One thumb control on a toy's hand remote commands forward at one end and backward at the other, must never close both switches together, and must sit level without rattling. Taking the pivot axis as datum, a board lies 1.7 mm below it with two 6 × 6 mm switches, 5 mm high with 1 mm of travel and 2.5 N, centred 7.5 mm either side; the pivot turns in 3.35 mm wide slots 6 to 7.2 mm out from the middle, and the control shows through a 28 × 11.4 mm round-ended window whose rim is about 5 mm above the axis. Yearly need: 100,000.

A single piece that tilts can only press one switch at a time. It is moulded in ABS, 27 by 11 mm, which leaves 0.5 mm at the ends of the window and 0.2 mm at the sides.

Two 3.2 mm stubs form the pivot, and the mould parts through their axis. The body is hollow and its skirt hangs round the switches, which saves height. Inside, two posts end 3.0 mm above the axis. That is 0.3 mm lower than the free switch tops, so both rubber domes push back and hold the rocker level.

The remaining 0.7 mm of travel at 7.5 mm gives about 5° of tilt. The skirt's end then still clears the board by 0.4 mm.

The top dips in the middle and rises 0.9 mm to each end, with a raised arrow 5.5 mm from the pivot, so that a thumb finds its way unseen. Pressing there takes 2.5 × 7.5 / 5.5 = 3.4 N.

The part in FreeCAD (millimetres):

```python
"""Rocker. Origin on the pivot."""

import math
import FreeCAD as App
import Part
from FreeCAD import Vector

DRAFT, RIB_DRAFT = 1.0, 0.6
WALL = 1.2
RUN = 0.15
RELIEF = 0.5
ROCKER_L = 27.0
ROCKER_W = 11.0
ROCKER_DIP = 8.7
ROCKER_RISE = 0.9
ARROW_X = 5.5
ARROW_SIZE = (5.4, 6.2)
TX_Z = 0.9
TX_T = 1.0
TX_TOP = TX_Z + TX_T
KEY_X = 7.5
KEY_H = 5.0
KEY_PRELOAD = 0.3
STUB_D = 3.2
STUB_END = 8.0
PIVOT_Z = TX_TOP + (STUB_D + RUN) / 2  # the skirt meets the board only under overload
KEY_POST_Z = TX_TOP + KEY_H - KEY_PRELOAD  # both keys press on the rocker, and hold it level

X, Y, Z = Vector(1, 0, 0), Vector(0, 1, 0), Vector(0, 0, 1)


def grown(height, draft):
    return abs(height) * math.tan(math.radians(draft))


def boss(x, y, d, root, tip, draft=RIB_DRAFT):
    """A round boss of diameter d at its tip."""
    way = Z if tip > root else -Z
    return Part.makeCone(d / 2 + grown(tip - root, draft), d / 2, abs(tip - root), Vector(x, y, root), way)


def rod(start, way, d, length):
    return Part.makeCylinder(d / 2, length, start, way)


def relief(length, width, corner, height, edge, sunk=0.7):
    """A raised three-cornered figure with a rounded edge that stands on z = 0."""
    points = [
        Vector(-length * 0.4, -width / 2, -sunk),
        Vector(length * 0.6, 0, -sunk),
        Vector(-length * 0.4, width / 2, -sunk),
    ]
    figure = Part.Face(Part.makePolygon(points + points[:1])).extrude(Z * (height + sunk))
    corners = [e for e in figure.Edges if abs(e.Vertexes[0].Z - e.Vertexes[-1].Z) > 0.1]
    figure = figure.makeFillet(corner, corners)
    return figure.makeFillet(edge, [e for e in figure.Edges if e.CenterOfMass.z > height - 0.001])


def slot(length, width, height, draft):
    """A solid with round ends that stands on z = 0 and narrows upward."""
    r = width / 2
    r_top = r - grown(height, draft)
    end = length / 2 - r
    points = [
        Vector(-end, -r, 0),
        Vector(-end, r, 0),
        Vector(-end, r_top, height),
        Vector(-end, -r_top, height),
    ]
    middle = Part.Face(Part.makePolygon(points + points[:1])).extrude(X * (2 * end))
    ends = [
        Part.makeCone(r, r_top, height, Vector(side * end, 0, 0), Z, 180).rotated(Vector(side * end, 0, 0), Z, -90 * side)
        for side in (-1, 1)
    ]
    return middle.multiFuse(ends).removeSplitter()


dip, lean = ROCKER_DIP - PIVOT_Z, math.degrees(math.atan(ROCKER_RISE / (ROCKER_L / 2)))

piece = slot(ROCKER_L, ROCKER_W, dip + 2, RIB_DRAFT)
top = [
    Vector(0, -ROCKER_W, dip),
    Vector(ROCKER_L, -ROCKER_W, dip + 2 * ROCKER_RISE),
    Vector(ROCKER_L, -ROCKER_W, dip + 5),
    Vector(-ROCKER_L, -ROCKER_W, dip + 5),
    Vector(-ROCKER_L, -ROCKER_W, dip + 2 * ROCKER_RISE),
]
piece = piece.cut(Part.Face(Part.makePolygon(top + top[:1])).extrude(Y * (2 * ROCKER_W)))
piece = piece.makeFillet(0.6, [e for e in piece.Edges if e.BoundBox.ZMin > dip - 0.1 and e.BoundBox.XLength > 1])
piece = piece.cut(slot(ROCKER_L - 2 * WALL, ROCKER_W - 2 * WALL, dip - 1, DRAFT))  # hollow, with two posts and two stubs

for side in (-1, 1):
    arrow = relief(*ARROW_SIZE, 0.7, RELIEF, 0.35, 0.3)
    arrow.translate(Vector(ARROW_X, 0, 0))
    arrow.rotate(Vector(0, 0, 0), Y, -lean)
    arrow.translate(Vector(0, 0, dip))
    arrow.rotate(Vector(0, 0, 0), Z, 90 - 90 * side)
    post = boss(side * KEY_X, 0, 1.8, dip - 1, KEY_POST_Z - PIVOT_Z, DRAFT)
    stub = rod(Vector(0, side * (ROCKER_W / 2 - WALL + 0.1), 0), Y * side, STUB_D, STUB_END - ROCKER_W / 2 + WALL - 0.3)
    piece = piece.multiFuse([arrow, post, stub]).removeSplitter()

tips = [
    e for e in piece.Edges
    if isinstance(e.Curve, Part.Circle) and abs(e.Curve.Center.z - (KEY_POST_Z - PIVOT_Z)) < 0.01
]
result = piece.makeFillet(0.7, tips)
Part.show(result)
```
